Provide the conductor of a four-pole induction rotor: bars through the steel core, joined at both ends. The motor has to start against its full rated load.

The core is 52 mm long and will be ground to 44.4 mm in diameter. It has 34 closed slots of 12 mm², between radius 14.1 and 21.95. The sheets can be turned step by step to slant the slots; the stator has 24 slots. At the front, a bearing housing leaves 6.5 mm free beyond the core. The stator's end turns begin at radius 24.1. The rotor runs at 1,660 rpm and needs somewhere to take off metal for balance. Expect 8,000 a year.

Closed, slanted slots can't take loose bars, so the metal is die-cast straight through the stack and forms both end rings in the same shot. A380 conducts less well than pure aluminium. That costs some slip at speed but raises the starting torque, which this motor needs.

The bars turn by 15° over the core, one stator slot, so that no bar passes a slot mouth along its whole length at once.

A ring carries 1/(2 sin(2π/34)) = 2.7 times a bar's current, so it needs 33 mm² to match the bars. Each ring has about 40 mm²: 27 mm inside, 44.2 mm outside and 5 mm long. It covers the slots' ends fully, stays under the ground rim and leaves 1.5 mm to the bearing housing. Its sides lean by 6° for release. Balance holes are drilled into the rings.

The model, in build123d:

```python
"""Rotor cage. Skewed bars and both end rings, cast in one through the stack."""

import math
from build123d import *

PIN_DRAFT = 3


def polar(radius, angle):
    return (radius * math.cos(math.radians(angle)), radius * math.sin(math.radians(angle)))


LAM_T = 0.5
LAM_COUNT = 104
STATOR_BORE = 45
STACK_L = LAM_T * LAM_COUNT
SLOTS = 24
SLOT_PITCH = 360 / SLOTS
AIR_GAP, BARS, SKEW = 0.3, 34, SLOT_PITCH
ROTOR_D = STATOR_BORE - 2 * AIR_GAP
BRIDGE = 0.25
BAR_FOOT_W, BAR_HEAD_W, BAR_FROM = 1, 2.1, 14.6  # tapered bars of 12 mm2 between parallel teeth, sized for the alloy's 23 % IACS
BAR_TO = ROTOR_D / 2 - BRIDGE - BAR_HEAD_W / 2
END_RING_IN, END_RING_OUT, END_RING_H = 27, 44.2, 5  # the rotor is balanced by drilling into them


def tan(degrees):
    return math.tan(math.radians(degrees))


def half_section(points):
    """A closed outline of (radius, z) points, to be revolved about Z."""
    with BuildSketch(Plane.XZ) as section:
        with BuildLine():
            Polyline(*points, close=True)
        make_face()
    return section.sketch


def bar_outline():
    foot_r, head_r = BAR_FOOT_W / 2, BAR_HEAD_W / 2
    normal = 90 + math.degrees(math.asin((head_r - foot_r) / (BAR_TO - BAR_FROM)))
    foot, head = Vector(BAR_FROM, 0) + polar(foot_r, normal), Vector(BAR_TO, 0) + polar(head_r, normal)
    with BuildSketch() as bar:
        with BuildLine():
            Line(foot, head)
            ThreePointArc(head, (BAR_TO + head_r, 0), (head.X, -head.Y))
            Line((head.X, -head.Y), (foot.X, -foot.Y))
            ThreePointArc((foot.X, -foot.Y), (BAR_FROM - foot_r, 0), foot)
        make_face()
    return bar.sketch


def end_ring(face, way):
    inner, outer, lean = END_RING_IN / 2, END_RING_OUT / 2, END_RING_H * tan(2 * PIN_DRAFT)
    with BuildPart() as part:
        revolve(half_section([(inner, face), (outer, face), (outer - lean, face + way * END_RING_H), (inner + lean, face + way * END_RING_H)]), Axis.Z)
    return part.part


with BuildPart() as cage:
    add([end_ring(0, -1), end_ring(STACK_L, 1)])
    with PolarLocations(0, BARS):
        add(Solid.extrude_linear_with_rotation(bar_outline().face(), (0, 0, 0), (0, 0, STACK_L), SKEW))

result = cage.part
```
